Inside the drive housing of a belt slide, a pulley with a gear on top turns on a fixed upright axle. This part carries that axle. Datum: the axle's axis and the housing's downward-facing seat; x points away from the belt's far end.

- Axle: foot 6.535 mm in diameter and 8 mm long, pressed in from above.
- Housing seat: two lands, from 19.5 to 30.5 mm either side of the axis, x from −8 to +8. M4 threads at x −2.5 and 3 mm pins standing out 4 mm at x +5, all 25.5 mm off the axis.
- A closing plate lies against this part's underside, 8.5 mm below the seat, held by M3 screws 12 mm either side of the axis.
- Load: 460 N toward −x at 9 mm above the seat, and 160 N at 18.75 mm.
- The axle's place sets a gear mesh, so it must repeat after removal.
- Yearly need: 1,000.

A plain bar across the housing does the job: 60 × 16 × 8.5 mm, milled from 6061-T6. The 8.5 mm takes in the whole of the axle's 8 mm foot.

Seat face, axle hole and pin holes are cut in one set-up, so the axle stands square and in a known place. The pin holes are reamed to 3.02 mm, a sliding fit, and stay unanodised. The bridge comes off and returns to the same position.

The belt's pull tips the bridge about its +x edge and tries to open the other side. The screws sit at x −2.5, which gives them 10.5 mm of lever. Taking both loads in one direction, they hold (460 × 9 + 160 × 18.75) / 10.5 = 680 N between two M4, which is light work. Their heads sink into 4.4 mm counterbores, so the closing plate lies flat. Two M3 threads go right through for it.

The model, in build123d:

```python
"""Drive bridge, as it stands in the housing: the axle's axis is x = y = 0, the underside z = 0, and the face at z = 8.5 meets the housing's seat."""

from build123d import *

EDGE_BREAK = 0.3
CLEAR = {2.5: 2.9, 3: 3.4, 4: 4.5}
SINK_D, SINK = 7.6, 4.4  # counterbore for an M4 cap screw
PIN_D = 3
PIN_FREE = PIN_D + 0.02
AXLE_FOOT_D = 6.5
BRIDGE_L = 16
BRIDGE_W = 60
BRIDGE_T = 8.5
BRIDGE_R = 1
BRIDGE_SCREW_X, BRIDGE_PIN_X, BRIDGE_ROWS = -2.5, 5, 51
LID_ROWS = (24, 49)


def box_outline(u0, u1, v0, v1, radius=0):
    return [(u0, v0, radius), (u1, v0, radius), (u1, v1, radius), (u0, v1, radius)]


def rows(stations, across):
    return [(x, y) for x in stations for y in (-across / 2, across / 2)]


def outline(corners, plane=Plane.XY):
    with BuildSketch() as shape:
        Polygon(*[corner[:2] for corner in corners], align=None)
        for u, v, radius in corners:
            if radius:
                fillet(shape.vertices().sort_by_distance((u, v, 0))[0], radius)
    face = shape.sketch.face()
    return plane * (face if face.normal_at().Z > 0 else -face)


def facing(point, normal):
    """A place whose z points out of the work."""
    return Plane(origin=point, z_dir=normal).location


BRIDGE_OUTLINE = box_outline(-BRIDGE_L / 2, BRIDGE_L / 2, -BRIDGE_W / 2, BRIDGE_W / 2, BRIDGE_R)
BRIDGE_SCREWS, BRIDGE_PINS = rows([BRIDGE_SCREW_X], BRIDGE_ROWS), rows([BRIDGE_PIN_X], BRIDGE_ROWS)

with BuildPart() as bridge:
    extrude(outline(BRIDGE_OUTLINE), amount=BRIDGE_T)
    for places, diameter in (([(0, 0)], AXLE_FOOT_D), (BRIDGE_PINS, PIN_FREE)):
        with Locations(*[(x, y, BRIDGE_T) for x, y in places]):
            CounterSinkHole(diameter / 2, diameter / 2 + EDGE_BREAK, counter_sink_angle=90)
    with Locations(*[facing((x, y, 0), (0, 0, -1)) for x, y in BRIDGE_SCREWS]):
        CounterBoreHole(CLEAR[4] / 2, SINK_D / 2, SINK)
    with Locations(*rows([0], LID_ROWS[0])):
        Hole(3 / 2)

result = bridge.part
```
